- Makes the motor half of a travelling belt drive finger-proof. 80 a year; glass dust and oil.
- Datum: motor axis on the mounting plate's inner face; x to the right as you face the table, y up, z toward the table (a left-handed set).
- Pulleys: 56 mm across at (0, 0), adjustable 2.5 mm either way in x; 118 mm with belt at (134, 45). Turning parts lie between z = 3.5 and 71.
- Another guard takes over from x = 134.
- The drive slides past the table's side: web at z = 88.5; rack out to z = 48, y = 3 to 27; its seat out to z = 72, y = -3 to 22, with pins under the rack out to z = 68; trim at z = 62.5, y = 73 to 105.
- A block fills x above 90, y below -23.
- Plate: 19 mm thick, top edge at y = 90 from x = 104 on and at y = 116 up to x = 90, 4.5 mm screw holes at (48, 73) and (68, -33). Its motor opening, 95 high and 100 long, must be covered outside the guard too.

The table's own side can close this guard, so it needs only a wall round the belt, open toward the table. At 80 a year I print it in ASA, which avoids a mould. It prints standing on its screwed face, and every wall rises straight, so no supports are needed.

The 4 mm wall follows the belt, with inner radii of 31.5 and 60.5 mm. That leaves 1 mm at the small pulley at the end of its adjustment and 1.5 mm at the large one.

The wall's height steps to suit what it passes: 85 mm at the web, 45 at the rack and 59 at the trim. Straight ahead of these edges the gaps are 3 to 3.5 mm, too small for a finger. Beside the rack a plain notch would leave more: 9 mm under the rack and 9 mm over its seat, and the motor pulley turns about 17 mm behind the first. ISO 13857 asks for 80 mm behind a 9 mm slot. So the wall rises to z = 65 from y = -6 to 0, 3 mm short of the pins, and a 5 mm post at the notch's upper end reaches down to y = 29.5, 2.5 mm over the rack. The openings left there are slots of 7.5 mm at most, about 30 mm or more from anything that turns, where 20 mm is enough.

The wall is cut back 0.4 mm clear of the block. That would leave only 1.4 mm of a plain 4 mm wall at x = 90, and the last 44 mm hang on this neck: under 30 N at their end would crack it. So the wall grows 1 mm inward from x = 80 to 112, which still clears the belt by 1 mm. The neck is then 2.4 mm thick and bears nearly three times as much, as its strength goes with the square of its thickness.

A 2.4 mm skirt, 104 mm across, covers the motor opening, and a floor of the same thickness shuts the part above the plate. Two bosses hold M4 heat-set inserts for screws through the plate.

The part in FreeCAD (millimetres):

```python
"""Near rear guard. Drawn with y up, then mirrored at the end: in the finished solid y points down."""

import math
import FreeCAD as App
import Part
from FreeCAD import Vector

INSERT_D, INSERT_L, BOSS_D, BOSS_H = 5, 8, 11, 12  # M4 heat-set inserts in the printed guards
X_RAIL_Z = 727
MODULE = 2
RACK_PITCH_LINE = 22
X_RACK_Z = 798
PAD_SIZE = (74, 90, 30)
BLOCK_X = (-135, 127)
X_MOTOR_Z, X_PINION_X, X_PINION_TEETH = 795, 134, 20
X_PINION_Z = X_RACK_Z + RACK_PITCH_LINE + MODULE * X_PINION_TEETH / 2
X_SERVO_PILOT = 95
MOTOR_SHIFT = 5
GUARD_R, GUARD_WALL, GUARD_H, GUARD_RECESS = (31.5, 60.5), 4, (45, 59, 85), (789, 826, 864)  # it reaches to the rack, to the trim, and everywhere else to the frame
GUARD_LID = (882, 2.4)  # it is shut where it stands above the side plate: from this height, so thick
GUARD_GAP, GUARD_SCREWS = 0.4, [(48, 868), (68, 762)]  # its lower wall is thinned to pass so far over the block
# From the motor's axis, with y up:
GUARD_STEP = (0, 65)  # below this y the rack's notch only goes down to this z, so that no finger passes under the rack
GUARD_POST = (5, -10, 32)  # diameter and place of a post that narrows the opening over the rack's seat
GUARD_NECK = [(80, -23.3), (112, -19.5), (112, -17.5), (80, -21.3)]  # thickens the lower wall 1 inward, where the block thins it
ORIGIN, UP = Vector(0, 0, 0), Vector(0, 0, 1)


def block(x, y, z):
    return Part.makeBox(x[1] - x[0], y[1] - y[0], z[1] - z[0], Vector(x[0], y[0], z[0]))


def barrel(d, z0, z1, point=(0, 0)):
    return Part.makeCylinder(d / 2, z1 - z0, Vector(point[0], point[1], z0))


def hull(a, b, distance):
    """A band drawn taut round two circles, of radius a at the origin and b on +x."""
    c = (a - b) / distance
    s = math.sqrt(1 - c * c)
    a_top, a_low = Vector(a * c, a * s, 0), Vector(a * c, -a * s, 0)
    b_top, b_low = Vector(distance + b * c, b * s, 0), Vector(distance + b * c, -b * s, 0)
    return Part.Face(Part.Wire([
        Part.Arc(a_top, Vector(-a, 0, 0), a_low).toShape(),
        Part.LineSegment(a_low, b_low).toShape(),
        Part.Arc(b_low, Vector(distance + b, 0, 0), b_top).toShape(),
        Part.LineSegment(b_top, a_top).toShape(),
    ]))


PINION_AT = (X_PINION_X, X_PINION_Z - X_MOTOR_Z)
BELT_SPAN, BELT_SLOPE = math.hypot(*PINION_AT), math.degrees(math.atan2(PINION_AT[1], PINION_AT[0]))
PILOT_SLOT = X_SERVO_PILOT + 0.2


def insert_boss(point, toward):
    """A lug that runs into a guard's wall; toward: a point inside it."""
    angle = math.degrees(math.atan2(toward[1] - point[1], toward[0] - point[0]))
    lug = hull(BOSS_D / 2, BOSS_D / 2, BOSS_D / 2).rotated(ORIGIN, UP, angle)
    return lug.translated(Vector(point[0], point[1], 0)).extrude(Vector(0, 0, BOSS_H))


(small, large), t, far = GUARD_R, GUARD_WALL, 2 * BELT_SPAN
levels = [z - X_MOTOR_Z for z in GUARD_RECESS]
pad_x, pad_z = BLOCK_X[1] - PAD_SIZE[0] / 2, X_RAIL_Z + PAD_SIZE[1] / 2 - X_MOTOR_Z
screws = [(x, z - X_MOTOR_Z) for x, z in GUARD_SCREWS]

guard = hull(small + t, large + t, BELT_SPAN).rotated(ORIGIN, UP, BELT_SLOPE).extrude(Vector(0, 0, GUARD_H[2]))
guard = guard.common(block((-far, X_PINION_X - 0.3), (-far, far), (-1, GUARD_H[2] + 1)))
guard = guard.fuse(barrel(PILOT_SLOT + MOTOR_SHIFT + t, 0, GUARD_LID[1]))  # a skirt shuts the motor's slot in the plate
for point in screws:
    guard = guard.fuse(insert_boss(point, (X_PINION_X / 2, 0)))
for point in screws:
    guard = guard.cut(barrel(INSERT_D, 0, INSERT_L + 1.5, point))

cavity = hull(small, large, BELT_SPAN).rotated(ORIGIN, UP, BELT_SLOPE).extrude(Vector(0, 0, GUARD_H[2]))
cavity = cavity.cut(block((-far, far), (GUARD_LID[0] - X_MOTOR_Z, far), (-1, GUARD_LID[1])))
guard = guard.cut(cavity)

guard = guard.cut(block((-far, far), (GUARD_STEP[0], levels[1]), (GUARD_H[0], far)))
guard = guard.cut(block((-far, far), (levels[0], GUARD_STEP[0]), (GUARD_STEP[1], far)))
guard = guard.cut(block((-far, far), (levels[2], far), (GUARD_H[1], far)))
guard = guard.removeSplitter()
guard = guard.makeFillet(1, [
    e for e in guard.Edges
    if abs(e.Vertexes[0].Z - e.Vertexes[-1].Z) > 1
    and e.CenterOfMass.z > GUARD_H[0]
    and min(abs(e.CenterOfMass.y - y) for y in levels) < 0.1
])

guard = guard.fuse(barrel(GUARD_POST[0], 0, GUARD_H[2], GUARD_POST[1:]))
neck = Part.makePolygon([Vector(x, y, 0) for x, y in GUARD_NECK + GUARD_NECK[:1]])
guard = guard.fuse(Part.Face(neck).extrude(Vector(0, 0, GUARD_H[2])))
guard = guard.cut(block((pad_x - GUARD_GAP, far), (-far, pad_z + GUARD_GAP), (-1, far)))
guard = guard.removeSplitter()

result = guard.mirror(ORIGIN, Vector(0, 1, 0))
Part.show(result)
```
